The lid of a computer cabinet is a folded 1.2 mm sheet, open at its ends. This part closes the left end. Take the lid shut: y runs rearward from the front, depth runs down from its top face, and x runs inward from its end.

- Lid profile, outside: front face from depth 135 up to 115, slope to the top at y = 105, flat to y = 617, rear lip down to 25.5. The sheet then turns 22 mm rearward at the front's foot and 21 mm forward at the lip's.
- A rubber bumper, 10 mm across, supports the lid at x = 8, y = 230. Its top is at depth 25.5.
- A fixed ledge runs beneath at depth 28.5.
- A gas strut bracket is welded to the part's inner face, and along its upper edge to the lid's sheet: 52 long, 23 high, centred at y = 171, depth 12.7. The strut pushes with 150 to 190 N, 30 mm inside the lid's end.

About 10 N rests on the bumper. Required: 1,000 a year, for indoor garage use.

The strut's bracket needs a flat, stiff face and the bumper needs a flat foot, so this is a 1.5 mm DC01 web with one fold. It is laser cut, bent, welded into the lid and powder coated with it.

The web follows the inside of the lid's sheet from the nose over the slope to the rear lip, as a band about 24 mm deep. Its lower edge at depth 25.5 stays 3 mm above the ledge.

The foot turns inward 18 mm at that same depth. The bumper spans x = 3 to 13, which falls on the flat beyond the 3 mm outer bend. The foot runs from y = 216 to 590, so it starts 19 mm behind the strut bracket and leaves that part of the web plain for welding. A 2 mm relief at each end frees the fold.

The part in OpenSCAD (millimetres):

```openscad
/*
Left cheek. Closes an end of the lid; its foot lies on the bumper.

Drawn in place with the lid shut: x = 0 is the cabinet's middle, y = 0 its front, z = 0 the ground, and z runs up.
The lid's left end is at x = -379, and its top face at z = 1580.
*/

$fn = 96;

COVER = 1.2;
SKIN = 1.5;
DEPTH = 620;
HEIGHT = 1580;
OPENING = 762;
IN = OPENING / 2;
KNEE = 1465;
SLOPE_RUN = 105;
LEDGE_END = 594;
KNUCKLE_R = 3;
LID_HALF = IN - 2;
LID_T = 25.5;
NOSE = 1445;
LID_UNDER = HEIGHT - LID_T;
BRACKET_W = 23;
STRUT_HEAD = [171, HEIGHT - COVER - BRACKET_W / 2];

// The lower and upper corners of the lid's slope, moved into the lid by an amount.
function inset(by) =
    let (slope = atan2(HEIGHT - KNEE, SLOPE_RUN))
    [
        [by, KNEE - by * tan((90 - slope) / 2)],
        [SLOPE_RUN + by * tan(slope / 2), HEIGHT - by],
    ];

// Points of a quarter bend, between the angles from and to.
function bend(centre, r, from, to) =
    [for (i = [0 : $fn / 4])
        let (a = from + (to - from) * i / ($fn / 4))
        centre + r * [cos(a), sin(a)]];

top = inset(COVER);
under = inset(LID_T);
back = DEPTH - KNUCKLE_R - COVER;
front = STRUT_HEAD[0] + 45;
rear = LEDGE_END - 4;
foot = 18;

module web() {
    translate([-LID_HALF, 0, 0])
        rotate([90, 0, 90])
            linear_extrude(SKIN)
                difference() {
                    // Outer edge, with its corners rounded
                    offset(r = 2) offset(delta = -2)
                        polygon([
                            [COVER, NOSE + COVER], [front, NOSE + COVER],
                            [front, LID_UNDER + COVER], [back, LID_UNDER + COVER],
                            [back, HEIGHT - COVER], top[1], top[0],
                        ]);

                    // Space under the lid, with a relief slot at each end of the flange
                    polygon([
                        [LID_T, NOSE], under[0], under[1],
                        [front - 2, LID_UNDER], [front - 2, LID_UNDER + 3 * SKIN],
                        [front, LID_UNDER + 3 * SKIN], [front, LID_UNDER + 2 * SKIN],
                        [rear, LID_UNDER + 2 * SKIN], [rear, LID_UNDER + 3 * SKIN],
                        [rear + 2, LID_UNDER + 3 * SKIN], [rear + 2, NOSE],
                    ]);
                }
}

module flange() {
    centre = [2 * SKIN - LID_HALF, LID_UNDER + 2 * SKIN];

    translate([0, rear, 0])
        rotate([90, 0, 0])
            linear_extrude(rear - front)
                polygon(concat(
                    [[-LID_HALF, LID_UNDER + 4 * SKIN]],
                    bend(centre, 2 * SKIN, 180, 270),
                    [[foot - LID_HALF, LID_UNDER], [foot - LID_HALF, LID_UNDER + SKIN]],
                    bend(centre, SKIN, 270, 180),
                    [[SKIN - LID_HALF, LID_UNDER + 4 * SKIN]]
                ));
}

union() {
    web();
    flange();
}
```
